Each leg of a gait trainer moves sideways to suit the patient's hips. This part joins the leg's side arm to its linear guides and adjusting nut.

Datum: x outward from the machine's centre, y up from the adjusting screw; all at the standard setting.

- Two guide runners, 61 x 34, centred at x = 115.5, y = ±38, each with M4 threads on 26 x 26, 5 deep.
- Nut, level with the runners: M4 at x = 131, y = ±10.5.
- Side arm on the front face: x = 185 to 205, 88 high, M6 threads at x = 195, y = 0 and ±28.
- Travel: 15 inward, ended by 16 mm posts at x = 30, y = ±20; 55 outward, passing 2 mm in front of a fixed block. A handwheel starts at x = 266.
- Load: 1,000 N down, 185 mm ahead of the front face, plus 92 N m about the same sideways axis.
- 200 a year.

Runners and nut share one plane, so a flat plate can bolt to all three. The load twists it between the runners and the arm: 1,000 N x 0.185 m + 92 = 277 N m. A 12 mm plate, 114 high, sees about 54 MPa of shear there, which 6061 carries easily.

The inner edge sets the inward stop. The posts' outer faces are at x = 38, so the edge goes at 53 and meets them after 15 mm. The outer edge is flush with the arm at 205; at full travel it reaches 260, 6 mm short of the handwheel.

Ten M4 heads sink 4.2 mm into the front. The three M6 screws come from behind, where only 2 mm separates the plate from the fixed block, so their heads sink 6.5 mm. That means milling from both faces, in two set-ups. Anodising finishes it. The hole pattern is symmetric about the screw, so one part serves both legs.

The model, in build123d:

```python
"""Width slider."""

from build123d import *

CLEAR = {3: 3.4, 4: 4.5, 5: 5.5, 6: 6.6, 8: 9, 10: 11}  # ISO 273 medium
SINK = {3: 6, 4: 7.5, 5: 9.5, 6: 11, 8: 14}  # counterbores for ISO 4762
RAIL15 = dict(w=15, h=15, screw=4, seat=9.7, block=(34, 61, 28), holes=(26, 26), thread=5)  # HGR15 with HGH15CA
PELVIS = (432, 110, 15)
WIDTH_IN = 15
WIDTH_RAIL_Z = 38
WIDTH_BLOCK_X = 115.5
WIDTH_NUT_X = 131
SPACER_D = 16
SPACERS = (60, 40)
SLIDER_T, SLIDER_SINK, SLIDER_X = 12, 4.2, SPACERS[0] / 2 + SPACER_D / 2 + WIDTH_IN
LEG_X = 185
SIDE_ARM_T = 20
SIDE_ARM_BOLTS = (-28, 0, 28)
UP = (0, 0, 1)
DOWN = (0, 0, -1)
CUT = Mode.SUBTRACT
ON_BASE = (Align.CENTER, Align.CENTER, Align.MIN)


def grid(dx, dy, at=(0, 0)):
    return [(at[0] + x * dx / 2, at[1] + y * dy / 2) for x in (-1, 1) for y in (-1, 1)]


def level(points, z):
    return [(x, y, z) for x, y in points]


def rounded(w, h, r, plane=Plane.XY, at=(0, 0)):
    with BuildSketch(plane) as sketch, Locations(at):
        RectangleRounded(w, h, r)
    return sketch.sketch


def rods(points, way, d, length, mode=Mode.ADD):
    with Locations(*[Plane(p, z_dir=way) for p in points]):
        Cylinder(d / 2, length, align=ON_BASE, mode=mode)


def holes(points, way, d, depth):
    rods(points, way, d, depth, CUT)


def sunk(points, way, size, depth, sink):
    """Counterbored holes for cap screws."""
    holes(points, way, CLEAR[size], depth)
    holes(points, way, SINK[size], sink)


def slider_screws():
    return [p for y in (-1, 1) for p in grid(*RAIL15["holes"], (WIDTH_BLOCK_X, y * WIDTH_RAIL_Z))] + [(WIDTH_NUT_X, y * 10.5) for y in (-1, 1)]


end = LEG_X + SIDE_ARM_T
with BuildPart() as slider:
    extrude(rounded(end - SLIDER_X, PELVIS[1] + 4, 5, at=((end + SLIDER_X) / 2, 0)), SLIDER_T)
    sunk(level(slider_screws(), SLIDER_T), DOWN, 4, SLIDER_T, SLIDER_SINK)
    sunk([(end - SIDE_ARM_T / 2, y, 0) for y in SIDE_ARM_BOLTS], UP, 6, SLIDER_T, 6.5)

result = slider.part
```
